Four posts join the base and top of a magnetizing fixture and hold its laminate walls. Please design the post; at 40 fixtures a year we need 160.

Base and top lie 200 mm apart. At each end an M6 screw enters 16 mm along the post's axis. Two walls meet at each post, at right angles, and their mid-planes cross on its axis. The front or rear wall ends 11.7 mm from the axis, a side wall 9.2 mm. Side and rear walls are 5 mm thick, with up to 0.4 mm over. The front wall is 10 mm thick, with a 5.4 mm tongue at each edge; it is the tongue's mid-plane that passes through the axis, and the thick part ends 18 mm from the axis. All walls slide in from above.

The top plate's edges lie 20 mm outward from the axis across the box and 16 mm outward in its depth; stay inside them.

In hoisting, one post may take nearly all of an eye's 400 N as a pull. Each pulse adds an estimated 125 N. Plugs push the front wall inwards with up to 200 N; design for 250.

Each post is a threaded strut with two slots, so I start from 35 x 30 mm bar in aluminium 6061-T6, sawn and milled to 200 mm. It keeps 2.5 and 1 mm inside the plate's edges, and 0.5 mm clear of the front wall's thick part.

The grooves are 5.5 mm wide, 0.1 over the thickest wall edge, and 6 mm deep, which leaves 0.2 mm beyond each wall's edge. They run out at both ends, so the cutter passes straight through and the walls can be slid in from above.

Both ends have an M6 thread 18 mm deep for the screw's 16. The nearer groove leaves 6 mm of metal beside it. With half the thread's cylinder in shear, 400 N gives 400 / (π x 6 x 16 / 2) = 2.7 MPa.

Grooves and threads are centred on the section, and the ends are alike. Turned round or upside down, one post therefore fits all four corners, and the fitters cannot mix up left and right.

The part in build123d (millimetres):

```python
"""Corner post. Alike at both ends, so that it serves every corner."""

from build123d import *

CORE = {4: 3.3, 5: 4.2, 6: 5, 8: 6.8, 10: 8.5}  # tap drills
RUN_OUT = 2.5  # drilled beyond a blind thread
POST_W, POST_D, POST_H, POST_R, POST_TAP = 35, 30, 200, 1.5, 18
GROOVE_W, GROOVE_DEPTH = 5.5, 6  # takes laminate up to 0.4 over its thickness
FLIP = Rot(180, 0, 0)


def tap_blind(places, d, depth, run_out=RUN_OUT):
    with Locations(*places):
        Hole(d / 2, depth)
        Hole(CORE[d] / 2, depth + run_out)


with BuildPart() as part:
    with BuildSketch():
        RectangleRounded(POST_W, POST_D, POST_R)
        with Locations((POST_W / 2, 0), Location((0, POST_D / 2), 90)):
            Rectangle(2 * GROOVE_DEPTH, GROOVE_W, mode=Mode.SUBTRACT)
    extrude(amount=POST_H / 2, both=True)
    tap_blind([Pos(Z=POST_H / 2), FLIP * Pos(Z=POST_H / 2)], 6, POST_TAP)

result = part.part
```
